- Insulates one stator tooth of a servo motor and carries its coil: 17 turns of 1.8 mm wire, wound before fitting.
- Tooth: 7.9 mm wide, 152.5 long, from 27.6 to 45 mm off the motor's axis. The former slides on from outside.
- A yoke flat, 20 mm wide, closes the slot at 45 mm. The next coil begins at the slot's middle plane, 15° from the tooth's, behind a 0.25 mm film.
- Ahead of the stack, metal begins at 11 mm.
- At the rear a 2.4 mm circuit board rests on the formers, 14.5 mm behind the stack. It has a notch for each, 3.3 wide, with its floor at radius 43.8. The wire ends stand 1.2 mm above the seated board, which must be located before they reach its holes.
- 325 V supply; at least 3 mm creepage from wire to iron. Winding at 125 °C, insulation class 180 °C.
- Our moulding machine gives 150 MPa. 60,000 a year.

Every tenth of a millimetre of wall is taken from the copper, so the former needs a plastic that stays stiff when thin and hot. PPS-GF40 does. Walls go down to 0.85 mm, and I estimate 114 MPa to fill them, to be tested.

A sleeve, 10 mm wide outside, covers the tooth, and its opening widens toward the axis by 0.5° a side so that the core draws. Rounded ends of R2 carry the wire round without a sharp bend. Two cheeks hold the turns in and cover shoe and yoke. They stand 10 mm past the stack, higher than the wire at the ends, and stay 1 mm short of the metal in front.

At the rear the outer cheek rises to 14.5 mm as a shelf for the board. A tab, 2.9 mm wide, goes on through the notch and stands 2.5 mm above the board. The wires stand only 1.2 mm above it, so the tab enters first.

Two slides in the mould form the space for the wire.

The model, in CadQuery:

```python
"""Coil former."""

from math import radians, tan
import cadquery as cq

HOUSING_BORE = 100
TEETH = 12
STATOR_SHEET, STATOR_SHEETS = 0.5, 305
STATOR_D = HOUSING_BORE + 0.18
TOOTH_W = 7.9
SHOE_BACK = 27.6
SLOT_FLOOR = 45
FLOOR_W = 20
FORMER_WALL, FORMER_PLAY, FORMER_END_PLAY, FORMER_DRAFT, MOULD_R = 0.85, 0.05, 0.3, 0.5, 0.3
FORMER_W, FORMER_OVER, FORMER_R, CHEEK_H = 10, 2.3, 2, 10
RIM_W, RIM_H, TAB_W, TAB_OVER = 12, 14.5, 2.9, 2.5  # the outer cheek carries the board, and its tab meets the board before the wires do
SEPARATOR_T = 0.25
BOARD_T = 2.4
STACK_L = STATOR_SHEETS * STATOR_SHEET
SLOT_ANGLE = 180 / TEETH
FORMER_BACK = SLOT_FLOOR - FORMER_PLAY


def lean(height, angle):
    return height * tan(radians(angle))


def former_window():
    """The room for the tooth, which widens toward the shoe."""
    length = FORMER_BACK - SHOE_BACK
    draft = lean(length, FORMER_DRAFT)
    return (
        cq.Workplane("YZ", origin=(SHOE_BACK, 0, STACK_L / 2))
        .rect(TOOTH_W + 2 * (FORMER_PLAY + draft), STACK_L + 2 * (FORMER_END_PLAY + draft))
        .extrude(length, taper=FORMER_DRAFT)
    )


def cheek(x, way, half, top):
    """A flange of the former with its outer face at x, drafted from its middle to its edges; top: its rear end as points (y, height), from the edge inward."""
    tip, root = x + way * FORMER_WALL, x + way * (FORMER_WALL + lean(half, FORMER_DRAFT))
    side = [(0, -CHEEK_H), (half - FORMER_R, -CHEEK_H), (half, FORMER_R - CHEEK_H)]
    side = [(y, lean(y, FORMER_DRAFT) + z) for y, z in side] + [(y, STACK_L + z - lean(y, FORMER_DRAFT)) for y, z in top]
    outline = (
        cq.Workplane("YZ")
        .polyline(side + [(-y, z) for y, z in side[-2:0:-1]])
        .close()
        .extrude(STATOR_D)
    )
    return (
        cq.Workplane("XY", origin=(0, 0, -2 * RIM_H))
        .polyline([(x, -half), (tip, -half), (root, 0), (tip, half), (x, half)])
        .close()
        .extrude(STACK_L + 4 * RIM_H)
        .intersect(outline)
    )


def make_former():
    """Sheathes one tooth, which lies along +x: a sleeve between two cheeks."""
    inner = lean(SHOE_BACK, SLOT_ANGLE) - SEPARATOR_T / 2 - FORMER_PLAY
    outer, tab = FLOOR_W / 2 - 4 * FORMER_PLAY, RIM_H + BOARD_T + TAB_OVER
    # the corners between the sleeve and the cheeks
    corners = cq.selectors.BoxSelector(
        (SHOE_BACK + FORMER_WALL / 2, -FORMER_W / 2 - 0.1, -FORMER_OVER - 0.1),
        (FORMER_BACK - FORMER_WALL / 2, FORMER_W / 2 + 0.1, STACK_L + FORMER_OVER + 0.1),
        boundingbox=True,
    )
    return (
        cq.Workplane("YZ", origin=(SHOE_BACK, 0, STACK_L / 2))
        .rect(FORMER_W, STACK_L + 2 * FORMER_OVER)
        .extrude(FORMER_BACK - SHOE_BACK)
        .edges("|X")
        .fillet(FORMER_R)
        .union(cheek(SHOE_BACK, 1, inner, [(inner, CHEEK_H - FORMER_R), (inner - FORMER_R, CHEEK_H), (0, CHEEK_H)]))
        .union(cheek(FORMER_BACK, -1, outer, [(outer, CHEEK_H), (RIM_W / 2, RIM_H), (TAB_W / 2, RIM_H), (TAB_W / 2, tab - 1), (TAB_W / 4, tab), (0, tab)]))
        .edges(corners)
        .edges("not |X")
        .fillet(MOULD_R)
        .cut(former_window())
    )


result = make_former()
```
